This is the lower half of a 46 kg robot's front bumper, which slides 6 mm rearward when touched. Datum: robot axis at the floor, front −y.

- Chassis underside at 80. Four 8 mm bushes hang from it at (±60, −204), (±160, −140), 3.6 long, with 20 mm flanges.
- Upper half: joins at 154, radius 250 at 148, side arc 340. Its ears' front faces are at (±80, −221, 146), (±208, −116, 146), with 4 mm holes.
- Springs, 8.4 bore, 8 N each, end at (±88, −218, 82).
- Switch plungers press outward 35° either side of straight ahead, 93 up.
- The rear cover's tongue reaches to y −8, 1.6 under the skin.
- Charging noses 35 x 8.4 at heights 102 and 129; a sensor 45 x 19 centred on the joint.
- Castor wheels behind the lower edge swing out to radius 220, widest 33 up.

Sills are 10 high: stay 25 above the floor. 1,500 a year.

Moulded ABS suits a visible shell with this many features inside. The wall is 3 mm and everything draws forward. The lower edge rolls inward at a 16 mm radius, which stiffens it, and ends 34 above the floor. It stops at radius 227, so that the castors still clear it by about 1 when the bumper is pressed in.

Four level lugs run between the chassis and the bush flanges. Their holes are drilled in a jig, round and 14 mm: an 8 mm bush leaves exactly 6 of travel, and its edge is the stop at both ends. With the springs pushing forward, the round holes also centre the skirt.

Two thin ribs with tongues hold the springs. Four bosses with 2.8 pilot holes take tapping screws through the ears. At the sides the wall thins to 0.95 from inside over the last 8 mm, so the rear cover's tongue can slide behind it; that edge is the most delicate place. Slots of 36 x 9 clear the charging noses, and half of a 46 x 20 window the sensor.

The model, in build123d:

```python
"""Lower skirt."""

from functools import cache
from math import asin, cos, degrees, radians, sin, sqrt, tan
from build123d import *

WALL = 3  # of all large mouldings
GAP = 0.4  # at a seam
DRAFT, PIN_DRAFT = 1, 0.6
CLEAR = {2: 2.4, 3: 3.4, 3.5: 4, 4: 4.5, 5: 5.5, 6: 6.6}  # screw: clearance hole
BOSS = {2.9: (6, 2.3), 3.5: (7, 2.8)}  # tapping screw: boss, pilot hole
BASE_R, BASE_Z, BASE_ARC = 250, 148, 340  # widest radius, its height, radius of the side's curve
CURL_R, CURL_Z, CURL_IN = 16, 47, 227  # rolled lower edge
SKIRT_SEAM_Z = 154
RING_Z0, RING_Z1 = 214, 236
DOCK_WINDOW = (46, 20)
CONTACT_SLOT, CONTACT_Z = (36, 9), (102, 129)
GATE_LAND = (-45, 45)  # the skirts' edges are flat at their gates and bevelled elsewhere
LUG_W, LUG_SEAT = 16, 6
LOW_LUGS = [(60, 204), (160, 140)]
BUMPER_TRAVEL = 6
SEAM_BOSSES = [(80, -221, 146), (208, -116, 146)]
SKIRT_LAP = 8
BUMPER_LUG = (24, 9)
BUMPER_BUSH = (8, 3.6)
BUMPER_SPRING_AT = (88, -196)
BUMPER_SPRING_D = 10
BUMPER_SPRING_L = 22
THICK = 4
CHASSIS_Z = 80
DOWN = (Align.CENTER, Align.CENTER, Align.MAX)


def polar(r, angle):
    return r * cos(radians(angle)), r * sin(radians(angle))


def both(*points):
    """Each point and its twin on the other side of the robot."""
    return [(side * p[0], *p[1:]) for p in points for side in (1, -1)]


def facing(y):
    """An upright sketch plane at y, seen from the front."""
    return Plane.XZ.offset(-y)


def slab(x=(-400, 400), y=(-400, 400), z=(-100, 1100)):
    return Solid.make_box(x[1] - x[0], y[1] - y[0], z[1] - z[0], Plane((x[0], y[0], z[0])))


@cache
def base_solid(depth=0):
    """All that lies deeper than depth under the skirt's skin."""
    centre = Vector(BASE_R - BASE_ARC, BASE_Z)
    low = degrees(asin((CURL_Z - BASE_Z) / (BASE_ARC - CURL_R)))
    curl = centre + polar(BASE_ARC - CURL_R, low)
    with BuildPart() as base:
        with BuildSketch(Plane.XZ):
            with BuildLine():
                foot = ThreePointArc(*[curl + polar(CURL_R - depth, a) for a in (-90, -50, low)])
                side = ThreePointArc(*[centre + polar(BASE_ARC - depth, a) for a in (low, 0, 17)])
                Polyline(side @ 1, (0, (side @ 1).Y), (0, (foot @ 0).Y), foot @ 0)
            make_face()
        revolve(axis=Axis.Z)
    return base.part


def base_r(z, depth):
    return BASE_R - BASE_ARC + sqrt((BASE_ARC - depth) ** 2 - (z - BASE_Z) ** 2)


def bosses(tips, way, length, screw=3.5):
    """Drafted screw bosses from their tips toward the wall, and their pilot holes."""
    d, pilot = BOSS[screw]
    planes = [Plane(tip, z_dir=way) for tip in tips]
    return ([Solid.make_cone(d / 2, d / 2 + length * tan(radians(DRAFT)), length, p) for p in planes],
            [Solid.make_cone(pilot / 2, pilot / 2 - length * tan(radians(PIN_DRAFT)), length, p) for p in planes])


def within(solids, room):
    return [piece for solid in solids for piece in (solid & room).solids()]


def lugs(points, z, slot=CLEAR[4], width=LUG_W, seat=LUG_SEAT):
    """Level lugs from the skirt's wall to screws at the points: drafted, and slotted at the tip unless slot is 0, as here."""
    with BuildPart() as lug:
        for y, grow in ((-seat, -0.11), (60, 0.55)):
            with BuildSketch(facing(y)):
                Rectangle(width + y / 6, WALL + 2 * grow)
        loft(ruled=True)
        if slot:
            with BuildSketch():
                with Locations((0, -seat)):
                    SlotCenterToCenter(2 * seat, slot, rotation=90)
            extrude(amount=WALL, both=True, mode=Mode.SUBTRACT)
    return within([Location((x, y, z + WALL / 2), (0, 0, 180 * (y < 0))) * lug.part for x, y in points], base_solid(WALL / 2))


def course(low, high):
    """The room of one course of the skirt. Its edges fall away to both sides, which gives them draft."""
    def ridge(z, way):
        r = base_r(z, 1)
        return [(0, z + way), (r - 10, z + way), (r, z), (r + 20, z + 2 * way)]

    with BuildPart() as room:
        with BuildSketch(Plane.XZ):
            Polygon(*ridge(low, 1), (300, (low + high) / 2), *ridge(high, -1)[::-1], align=None)
        revolve(axis=Axis.Z)
    return room.part


@cache
def skirt_wall():
    with BuildPart() as wall:
        add(base_solid())
        add(base_solid(WALL), mode=Mode.SUBTRACT)
        Cylinder(CURL_IN, 2 * RING_Z1, mode=Mode.SUBTRACT)
        add(course(0, RING_Z0), mode=Mode.INTERSECT)
    return wall.part


@cache
def front_skirt():
    with BuildPart() as skirt:
        add(skirt_wall() & slab(y=(-400, -BUMPER_TRAVEL - GAP / 2)))  # the side seams leave room for the travel
        add(base_solid(WALL / 2 - 0.55) & slab(y=(-SKIRT_LAP - GAP - BUMPER_TRAVEL, 10), z=(CURL_Z + 10, 400)), mode=Mode.SUBTRACT)  # rebate for the rear skirt's tongue
        with BuildSketch(facing(-CURL_IN)):
            with Locations((0, SKIRT_SEAM_Z)):
                SlotOverall(*DOCK_WINDOW)
            with Locations(*[(0, z) for z in CONTACT_Z]):
                SlotOverall(*CONTACT_SLOT)
        extrude(amount=40, mode=Mode.SUBTRACT)
    return skirt.part


def front_course(low, high):
    return front_skirt() & (course(low, high) - slab(x=GATE_LAND) + slab(x=GATE_LAND, z=(low, high)))


BUMPER_SCREWS = both(*[(x, -y) for x, y in LOW_LUGS])
BUMPER_HOLES = [(x, y - BUMPER_TRAVEL / 2, CHASSIS_Z) for x, y in BUMPER_SCREWS]
BUMPER_SPRINGS = both((*BUMPER_SPRING_AT, CHASSIS_Z + THICK / 2))


def lower_skirt_moulding():
    posts, pilots = bosses(both(*SEAM_BOSSES), (0, -1, 0), 30)
    with BuildPart() as seat:  # a rib with a tongue in the spring's bore
        with BuildSketch(facing(-BUMPER_SPRING_L)):
            Rectangle(1.8, BUMPER_SPRING_D + 3)
        extrude(amount=12, taper=-PIN_DRAFT)
        with BuildSketch(facing(-BUMPER_SPRING_L)):
            Rectangle(1.8, BUMPER_SPRING_D - 2.4)
        extrude(amount=-3, taper=3)
    with BuildPart() as skirt:
        add(front_course(0, SKIRT_SEAM_Z - GAP))
        add(within(posts, base_solid(WALL / 2)))
        add(within(pilots, base_solid(WALL - 0.5)), mode=Mode.SUBTRACT)
        add(lugs(BUMPER_SCREWS, CHASSIS_Z - WALL - GAP, 0, *BUMPER_LUG))
        add(within([Pos(p) * seat.part for p in BUMPER_SPRINGS], base_solid(WALL / 2)))
    return skirt.part


moulding = lower_skirt_moulding()
holes = BUMPER_HOLES

with BuildPart() as skirt:
    add(moulding)
    with Locations(*holes):  # their edges meet the bushes at both ends of the travel
        Cylinder((BUMPER_BUSH[0] + BUMPER_TRAVEL) / 2, 2 * WALL, align=DOWN, mode=Mode.SUBTRACT)

result = skirt.part
```
